A cabinet door turns on a sprung pin at its top, which is drawn down by a finger to take the door off. Datum: the door's top edge on the pin's axis; heights are positive upward.

- Cabinet's top: a 6.4 mm hole through 2.3 mm of steel, from 3.2 to 5.5. There is free room above.
- Door: 6.4 mm guide holes from -0.8 to -3.8 and from -32.8 to -34.3.
- A stock retaining clip on the pin stops against the underside of the upper guide, at -3.8. A spring, 6.6 mm inside, sits between the clip and the lower guide.
- A 3 mm spring pin, pressed across this pin at -38, is the finger's grip. It can move down 9 mm.
- With the grip fully down, the door must swing clear of the top.
- Load: 660 N sideways in the top's hole, when an open door is pushed against its stop.
- 6,000 a year; indoors.

The side load decides the material. The 660 N acts 6.65 mm above the middle of the upper guide, and the lower guide answers with about 140 N. The weakest section is the clip's groove, 5 mm across, where the bending stress is about 340 MPa. I use 23MnB4 bolt steel, heat treated to class 8.8, which yields at about 640.

The pin is 6 mm in diameter, which leaves 0.4 mm in the guides before coating, and it passes through the spring. It stands 9 mm out of the door, well through the top's hole. Drawn down by 9 mm it is flush with the door's edge.

The groove starts 12.8 mm from the tip, which puts the clip against the guide, and is 0.75 mm wide. The 3 mm cross hole is 47 mm from the tip, and the pin runs on 5 mm beyond it, to 52 mm in all.

The blank is cut and pointed in a header, with 0.5 mm chamfers that help the tip find its hole. The groove is rolled, the hole drilled in a jig, and the pin zinc plated.

The model, in CadQuery:

```python
"""Upper pin. The origin is at its tip, 9 mm above the door's top edge when the pin is up."""

import cadquery as cq

SHEET, PLATE = 0.8, 1.5  # thickness of panels and frames, and of fittings
PIN_D = 6
PIN_CHAMFER = 0.5
BRACKET_DROP = SHEET + PLATE
UPPER_PIN_L, PIN_OUT = 52, 9
LEVER_D = 3
LEVER_DROP = 38
GROOVE_D = 5
GROOVE_W = 0.75
RING_D = 11
GROOVE_DROP = PIN_OUT + BRACKET_DROP + PLATE


def ring(outside, bore, height):
    return cq.Workplane("XY").circle(outside / 2).circle(bore / 2).extrude(height)


pin = (
    cq.Workplane("XY")
    .circle(PIN_D / 2)
    .extrude(-UPPER_PIN_L)
    .edges("%CIRCLE")
    .chamfer(PIN_CHAMFER)
)
pin = pin.cut(
    ring(RING_D, GROOVE_D, GROOVE_W).translate((0, 0, -GROOVE_DROP - GROOVE_W))
)
pin = pin.cut(
    cq.Workplane("XZ")
    .center(0, -PIN_OUT - LEVER_DROP)
    .circle(LEVER_D / 2)
    .extrude(PIN_D, both=True)
)

result = pin
```
